This gear drives the hollow input of a robot's base reducer. Heights are from the input's flange face, upward.

The flange is 90 across, with a 58 H7 recess 3.5 deep and six M5 threads, 9 deep, on a 77 circle. A cable pipe 48 across stands still in the middle.

The driving pinion has 24 teeth, module 2, 20°, on an axis 110 away; its teeth run from 1 to 19. A 60 × 78 × 10 ball bearing sits round the gear's upper end, from 21 to 31. The fixed boss that holds its outer ring has its lower face at 21 and is 96 across there.

Peak torque is 68 N·m at the gear, top speed 825 rpm, in grease. Gear and reducer go in together through a 199 opening. We build 300 a year.

An axis distance of 110 at module 2 needs 110 teeth in all, so this gear has 86. Its 176 mm tip circle passes the 199 opening.

The teeth are 14 wide, from 3 to 17, and stay 2 mm inside the pinion's at both ends. The tooth force is 68 / 0.086 = 790 N, a light load. Wear decides, hence 42CrMo4, hobbed and induction-hardened, with ground seats.

A 58 mm spigot centres it in the flange. Six M5 screws clamp it, with their heads sunk 6 mm. Heads left standing on the gear would reach 22 and strike the boss at 21.

Above the teeth a 65 mm shoulder carries the bearing's inner ring, on a journal ground to 60.01 for a press fit. The 52 mm bore leaves 2 mm all round the pipe.

The part in build123d (millimetres):

```python
"""Centre gear. Here z is measured from the floor under the robot: the input's flange face lies at z = 346."""

import math
from dataclasses import dataclass
from types import SimpleNamespace as Sizes
from build123d import *

PITCH = {3: 0.5, 4: 0.7, 5: 0.8, 6: 1.0, 8: 1.25, 10: 1.5, 12: 1.75}
CLEAR = {3: 3.4, 4: 4.5, 5: 5.5, 6: 6.6, 8: 9.0, 10: 11.0, 12: 13.5}
FIT = 0.04     # a pilot is so much under its H7 bore
LEAD_IN = 0.5  # chamfer on bores, spigots and shaft ends
PX, PY, PZ = Vector(1, 0, 0), Vector(0, 1, 0), Vector(0, 0, 1)


def facing(origin, normal):
    """The plane through origin that looks along normal, with its x along the piece's x (or y, if it looks along x)."""
    return Plane(origin, x_dir=PY if abs(Vector(normal).X) > 0.5 else PX, z_dir=normal)


def journal_of(bearing):
    """k5"""
    return bearing[0] + (0.01 if bearing[0] > 10 else 0.005)


def polar(r, angle):
    return r * math.cos(math.radians(angle)), r * math.sin(math.radians(angle))


def circle_of(d, count, first=0.0):
    return [polar(d / 2, first + 360 * k / count) for k in range(count)]


@dataclass
class Holes:
    """Like holes that start on a plane and run against its normal. A tapped hole's d and depth are its thread's."""
    on: Plane
    at: list
    d: float
    depth: float
    kind: str = "plain"  # plain, tapped or reamed
    through: bool = False
    sink: tuple = ()     # counterbore: diameter, depth
    fine: float = 0.0    # a pitch that is not the usual one
    flat: bool = False   # a floor without the drill's point

    @property
    def pitch(self):
        return (self.fine or PITCH[self.d]) if self.kind == "tapped" else 0

    @property
    def drill(self):
        if self.kind == "tapped":
            return math.floor((self.d - self.pitch) * 10 + 0.6) / 10
        return self.d - 0.2 * (self.kind == "reamed")

    @property
    def drilled(self):
        """How deep the drill's full diameter goes."""
        extra = {"tapped": 2 * self.pitch, "reamed": 0.5, "plain": 0}[self.kind]
        return self.depth + (0 if self.through or self.flat else extra)

    def seats(self, lift=0.0):
        """Where the heads of the screws bear."""
        return [self.on.location * Pos(x, y, lift - (self.sink[1] if self.sink else 0)) for x, y in self.at]

    def threads(self):
        ends = [[list(self.on.from_local_coords((x, y, z))) for z in (0, -self.depth)] for x, y in self.at]
        return [{"male": False, "d": self.d, "pitch": self.pitch, "from": a, "to": b} for a, b in ends]


def passing(on, at, size, depth, sink=()):
    """Clearance holes for screws of that size."""
    return Holes(on, at, CLEAR[size], depth, "plain", True, sink)


J1_GEARS = Sizes(module=2, pinion=24, wheel=86, low=349, face=14, backlash=0.12, angle=120)
GEAR_FOOT, GEAR_HUB, GEAR_BORE, GEAR_SPIGOT = 346, 377, 52, 58
GEAR_BOLTS = circle_of(77, 6)
BEARING_6812 = (60, 78, 10)


def polygon(points):
    """The face within these corners, looking up."""
    area = sum(a[0] * b[1] - b[0] * a[1] for a, b in zip(points, [*points[1:], points[0]]))
    return Face(Wire.make_polygon([Vector(*p) for p in (points if area > 0 else points[::-1])]))


def turned(profile, on=Plane.XY, mode=Mode.ADD):
    """Revolves a closed list of (radius, z) about the plane's normal."""
    section = Plane(on.origin, x_dir=on.x_dir, z_dir=-on.y_dir).location * polygon(profile)
    revolve(section, Axis(on.origin, on.z_dir), mode=mode)


def eased(profile, size=LEAD_IN):
    """The profile, counter-clockwise, with a chamfer on each square outside corner."""
    out = []
    for a, b, c in zip([profile[-1], *profile], profile, [*profile[1:], profile[0]]):
        into, away = Vector(*b) - Vector(*a), Vector(*c) - Vector(*b)
        if b[0] > 0 and into.normalized().cross(away.normalized()).Z > 0.99:
            cut = min(size, into.length / 3, away.length / 3)
            out += [tuple(Vector(*b) + way.normalized() * step)[:2] for way, step in ((into, -cut), (away, cut))]
        else:
            out.append(b)
    return out


def stepped(outside, inside=()):
    """The section of a turned piece. outside, inside: z, diameter, z, diameter, ... z, rising."""
    def run(steps):
        return [(d / 2, z) for k in range(1, len(steps), 2) for d, z in ((steps[k], steps[k - 1]), (steps[k], steps[k + 1]))]
    return run(outside) + run(inside or (outside[0], 0, outside[-1]))[::-1]


def drill(*patterns):
    for h in patterns:
        r, top = h.drill / 2, 1 if h.through else 0.2
        side = [(h.d / 2, top), (h.d / 2, -h.depth - 0.5 * h.through)]
        if h.sink:
            side[:1] = [(h.sink[0] / 2, top), (h.sink[0] / 2, -h.sink[1]), (h.d / 2, -h.sink[1])]
        if not h.through:
            side += [(r, -h.depth)] * (r < h.d / 2) + [(r, -h.drilled)] * (h.drilled > h.depth)
        point = 0 if h.through or h.flat else r / math.tan(math.radians(70))
        cutter = Solid.revolve(Plane.XZ.location * polygon([(0, top), *side, (0, side[-1][1] - point)]), 360, Axis.Z)
        add([h.on.location * Pos(x, y) * cutter for x, y in h.at], mode=Mode.SUBTRACT)


def half_tooth(module, teeth, r, backlash):
    """Half the angle, in degrees, that an involute tooth of 20 degrees covers at the radius r."""
    base = module * teeth / 2 * math.cos(math.radians(20))
    involute = lambda a: math.tan(a) - a
    return math.degrees((math.pi / 2 - backlash / module) / teeth + involute(math.radians(20)) - involute(math.acos(min(base / r, 1))))


def gear_outline(module, teeth, backlash, tip=1.0):
    """A spur gear with a tooth on +x."""
    pitch = module * teeth / 2
    root, top = pitch - 1.25 * module, pitch + tip * module
    radii = [root + 0.3 * module + (top - root - 0.3 * module) * k / 5 for k in range(6)]
    foot = half_tooth(module, teeth, radii[0], backlash) + math.degrees(0.22 * module / root)
    edges = []
    for k in range(teeth):
        mid, nxt = 360 * k / teeth, 360 * (k + 1) / teeth
        up, down = ([Vector(*polar(r, mid + side * half_tooth(module, teeth, r, backlash))) for r in radii] for side in (-1, 1))
        edges += [Edge.make_line(polar(root, mid - foot), up[0]), Edge.make_spline(up),
                  Edge.make_three_point_arc(up[-1], polar(top, mid), down[-1]), Edge.make_spline(down[::-1]),
                  Edge.make_line(down[0], polar(root, mid + foot)), Edge.make_line(polar(root, mid + foot), polar(root, nxt - foot))]
    return Face(Wire(edges))


def cut_teeth(module, teeth, backlash, z0, z1):
    with BuildSketch(Plane.XY.offset(z0)) as gaps:
        Circle(module * (teeth + 6) / 2)
        add(gear_outline(module, teeth, backlash, tip=1.1), mode=Mode.SUBTRACT)
    extrude(gaps.sketch, z1 - z0, mode=Mode.SUBTRACT)


def tip_circle(module, teeth):
    return module * (teeth + 2)


GEAR_TOP = J1_GEARS.low + J1_GEARS.face
CENTRE_GEAR_SECTION = eased(stepped(
    (GEAR_FOOT - 3, GEAR_SPIGOT - FIT, GEAR_FOOT, 90, J1_GEARS.low, tip_circle(J1_GEARS.module, J1_GEARS.wheel), GEAR_TOP, 65,
     GEAR_HUB - BEARING_6812[2], journal_of(BEARING_6812), GEAR_HUB), (GEAR_FOOT - 3, GEAR_BORE, GEAR_HUB)))
GEAR_HOLES = passing(facing((0, 0, GEAR_TOP), PZ), GEAR_BOLTS, 5, GEAR_TOP - GEAR_FOOT, sink=(9.5, 6))

with BuildPart() as part:
    turned(CENTRE_GEAR_SECTION)
    cut_teeth(J1_GEARS.module, J1_GEARS.wheel, J1_GEARS.backlash, J1_GEARS.low - 1, GEAR_TOP + 1)
    drill(GEAR_HOLES)

result = part.part
```
